A spin coater's drive and catch bowl need a mounting plate on top of the cabinet, 200 a year, within 220 x 210 mm and 2 kg. Measured from the spindle axis, four M5 cabinet screws sit at 180 x 165 mm centres. The drive, 1.2 kg, hangs below on three M4 x 12 countersunk screws at 30.5 mm radius (30, 150 and 270 degrees from the right-hand side) and sends a 43.75 mm spigot up through the plate.

A bowl 149.5 mm across rests flat on top, over the screw heads. Its drain fitting screws in from below, 60 mm behind the axis, with an M24 x 1 thread that reaches 5.7 mm above its flange and may not stand proud. The drive turns at up to 10,000 rpm (167 Hz), and the plate must not resonate there. Resist and isopropanol may drip on it.

The drain's 5.7 mm reach and the resonance both ask for thickness, and the mass limit caps it. At 6 mm the plate weighs about 1.7 kg; at 8 mm it would weigh 2.2 kg. I estimate 236 Hz with the drive attached, to be confirmed by test.

Stainless 304 takes drips of resist and solvent without a coating. A flat plate with round holes suits laser cutting, followed by countersinking and one tapped hole.

- **Outline:** 200 x 187 mm leaves at least 7 mm of metal outside the 5.5 mm cabinet holes.
- **Centre bore:** 44.5 mm clears the spigot by about 0.4 mm all round.
- **Countersinks:** 9.4 mm across, so the 8.96 mm heads sink 0.2 mm below the surface and the bowl lies flat.
- **Drain hole:** threaded through the full thickness, so the fitting needs no nut on the bowl's side.

The part in CadQuery (millimetres):

```python
"""Deck."""

import cadquery as cq

M24X1 = (24, 1)
M4_CLEAR, M5_CLEAR = 4.5, 5.5
DECK_W, DECK_DEPTH = 200, 187  # front and side edges
DECK_T, DECK_R, DECK_BOLTS = 6, 6, (180, 165, 2, 2)  # with the drive on it, it rings at 1.4 times the top speed
DECK_BORE = 44.5
DECK_SCREWS = (30.5, 30, 360, 3)
DECK_CSK = 9.4
DRAIN_Y = 60

deck = (
    cq.Workplane("XY")
    .rect(DECK_W, DECK_DEPTH)
    .extrude(-DECK_T)
    .edges("|Z")
    .fillet(DECK_R)
    .pushPoints([(0, 0)])
    .hole(DECK_BORE)
    .pushPoints([(0, DRAIN_Y)])
    .hole(M24X1[0])
    .rarray(*DECK_BOLTS)
    .hole(M5_CLEAR)
    .polarArray(*DECK_SCREWS)  # ISO 10642 M4
    .cskHole(M4_CLEAR, DECK_CSK, 90)
)

result = deck
```
